Between the shoulder and elbow of a small teaching robot, this link holds the drives of both joints. Datum: the shoulder axis, with z along the link and y along the axis.

- Two drives, shafts toward −y at z = 0 and 66 mm. Case 22.8 × 12.2 mm, 18.5 mm deep behind the flange, whose underside is at y = −5. Case middles at z = 5.5 and 60.5; flange 32 mm long. They must sit without rocking and come out by hand.
- Each drive's lead leaves at its shaft's end, at y = 10.5, behind a 7.6 × 2.5 mm plug.
- Forks at both ends: inner faces at y = ±15.5, with a 5.3 mm blind socket to y = 17.3 opposite each shaft. A groove leads from the fork's edge to each socket, its floor rising from y = 17 to 16.2; the fork springs by up to 0.6 mm as the link snaps in, and presses on it with up to 70 N.
- The elbow fork's root is 16.5 mm from its axis; the turntable is 20 mm below the shoulder axis.
- Two flat leads, 3.7 × 1.2 mm, run down the front and need guiding.
- Bending 0.10 N m, 0.216 at stall. Indoors. 400 a year.

The drives take up most of the link's width and depth, so it is a frame round two pockets: 88.6 mm long, 16.6 mm wide and 20 mm deep. The ends run 11.3 mm past the axes and so back the flanges, which reach 10.5 mm. Side walls of 2 mm carry 0.10 N m at well under 1 MPa, so a 27 mm window between the pockets saves weight.

It is printed in PLA on the face that takes the drives. The layers run along the rails and the pegs stand upright.

Four crush ribs in each pocket, 0.1 mm tight a side, hold the case without screws. Opposite each shaft a 5 mm peg, 2 mm long, stands on a floor of only 1.4 mm, so the pocket is just 0.1 mm deeper than the case, which backs it.

A slot in each end lets lead and plug out. Two loops on the front have 3.8 mm of room, enough for a plug to pass over a lead already there.

The part in CadQuery (millimetres):

```python
"""Upper arm."""

import cadquery as cq

UPPER_L = 66
SERVO_L, SERVO_W, SERVO_DEPTH, SERVO_MID = 22.8, 12.2, 18.5, 5.5
LEAD_W = 4.2
POCKET_PLAY = 0.3
POCKET_DEPTH = SERVO_DEPTH + 0.1  # the case backs the floor that a peg stands on
RIB_R = 0.6
RIB_L = 15
CASE_GRIP = 0.1
SIDE_RIBS_X = 9
END_RIBS_Y = 4.5
PEG_D = 5
PEG_L = 2
PEG_CHAMFER = 0.3
ARM_W, ARM_END, ARM_CORNER, ARM_BROW, ARM_EDGE = 16.6, 11.3, 2.5, 4.5, 1.5
ARM_NEAR, ARM_FAR = -5, 15
WINDOW_L = 27
LEAD_SLOT_W, LEAD_SLOT_Y = 5, (-1, 12)
ARM_LOOP_Y, ARM_LOOP_ROOM, ARM_LOOP_LEG = (0, 12.2), 3.8, 1.7  # a plug passes over a lead that lies in the loop
ARM_LOOPS = [(-3, 5.7, 5.4), (UPPER_L, 5.1, 4)]  # z, how far out, how high; the upper one passes the elbow fork's root by 3, where one of the two leads rises
CORE_D = 1.2


def side(y):
    """A workplane across the arm: it shows x and z, and faces -y, as the shafts do."""
    return cq.Workplane("XZ", origin=(0, y, 0))


def servo_pocket(ribs=None):
    """The room for a servo below its flange, with a lead-in. Four ribs, on the "sides" or the "ends", hold a servo that has no screws; without them the pocket is longer by the lead."""
    length, width = SERVO_L + (POCKET_PLAY if ribs else CORE_D), SERVO_W + POCKET_PLAY
    room = cq.Workplane("XY", origin=(SERVO_MID, 0, 0)).rect(length, width).extrude(-POCKET_DEPTH)
    room = room.union(
        cq.Workplane("XY", origin=(SERVO_MID, 0, 0))
        .rect(length + 0.6, width + 0.6)
        .extrude(-0.3, taper=45)
    )
    if ribs:
        off = 2 * (RIB_R - CASE_GRIP)
        along, across = {"sides": (2 * SIDE_RIBS_X, SERVO_W + off), "ends": (SERVO_L + off, 2 * END_RIBS_Y)}[ribs]
        spots = cq.Workplane("XY", origin=(SERVO_MID, 0, RIB_L - POCKET_DEPTH)).rarray(along, across, 2, 2)
        tip = cq.Solid.makeCone(RIB_R, RIB_R / 3, 2)
        room = room.cut(spots.circle(RIB_R).extrude(-RIB_L))
        room = room.cut(spots.eachpoint(lambda loc: tip.moved(loc), True))
        # A groove lets the lead slide in beside the case
        end = SERVO_MID - length / 2
        room = room.union(
            cq.Workplane("XY")
            .polyline([
                (end, -LEAD_W / 2 - CORE_D),
                (end, LEAD_W / 2 + CORE_D),
                (end - CORE_D, LEAD_W / 2),
                (end - CORE_D, -LEAD_W / 2),
            ])
            .close()
            .extrude(-POCKET_DEPTH)
        )
    return room


SHOULDER_SEAT = cq.Location(cq.Plane(origin=(0, ARM_NEAR, 0), xDir=(0, 0, 1), normal=(0, -1, 0)))
ELBOW_SEAT = cq.Location(cq.Plane(origin=(0, ARM_NEAR, UPPER_L), xDir=(0, 0, -1), normal=(0, -1, 0)))

pocket = servo_pocket("sides")
front, (near, far) = -ARM_W / 2, ARM_LOOP_Y
arm = (
    side(ARM_FAR)
    .center(0, UPPER_L / 2)
    .rect(ARM_W, UPPER_L + 2 * ARM_END)
    .extrude(ARM_FAR - ARM_NEAR)
    .edges("|Y and (>X or <Z)")
    .fillet(ARM_CORNER)
    .edges("|Y and <X and >Z")
    .fillet(ARM_BROW)
    .edges("<Y")
    .chamfer(0.4)
    .edges(">Y")
    .fillet(ARM_EDGE)
)

# Cable loops on the front edge; the near leg slopes to print without support
for z, out, height in ARM_LOOPS:
    loop = (
        cq.Workplane("XY", origin=(0, 0, z - height / 2))
        .polyline([
            (front, near - out + 1.2),
            (front, far),
            (front - out, far),
            (front - out, near + 1.2),
        ])
        .close()
        .extrude(height)
        .edges("|Z and <X")
        .fillet(2)
    )
    opening = (
        cq.Workplane("XY")
        .box(2 * ARM_LOOP_ROOM, far - near - 2 * ARM_LOOP_LEG, height)
        .edges("|Z")
        .fillet(0.6)
        .translate((front, (near + far) / 2, z))
    )
    outer = cq.selectors.BoxSelector(
        (front - out - 0.1, near, z - height), (front - out + 0.1, far, z + height)
    )
    arm = arm.union(loop.cut(opening)).edges("|Y").edges(outer).fillet(0.5)

arm = arm.cut(
    side(ARM_FAR)
    .center(0, UPPER_L / 2)
    .rect(SERVO_W + POCKET_PLAY, WINDOW_L)
    .extrude(ARM_FAR - ARM_NEAR)
)
for seat in (SHOULDER_SEAT, ELBOW_SEAT):
    arm = arm.cut(cq.Workplane(obj=pocket.val().moved(seat)))

# A slot in each end lets the lead and its plug out
for z in (-ARM_END, UPPER_L + ARM_END):
    arm = arm.cut(
        cq.Workplane("XY")
        .box(LEAD_SLOT_W, LEAD_SLOT_Y[1] - LEAD_SLOT_Y[0], ARM_END)
        .translate((0, sum(LEAD_SLOT_Y) / 2, z))
    )

# Pegs opposite both shafts
pegs = side(ARM_FAR).pushPoints([(0, 0), (0, UPPER_L)]).circle(PEG_D / 2).extrude(-PEG_L)
arm = arm.union(pegs).edges(">Y").chamfer(PEG_CHAMFER)

result = arm
```
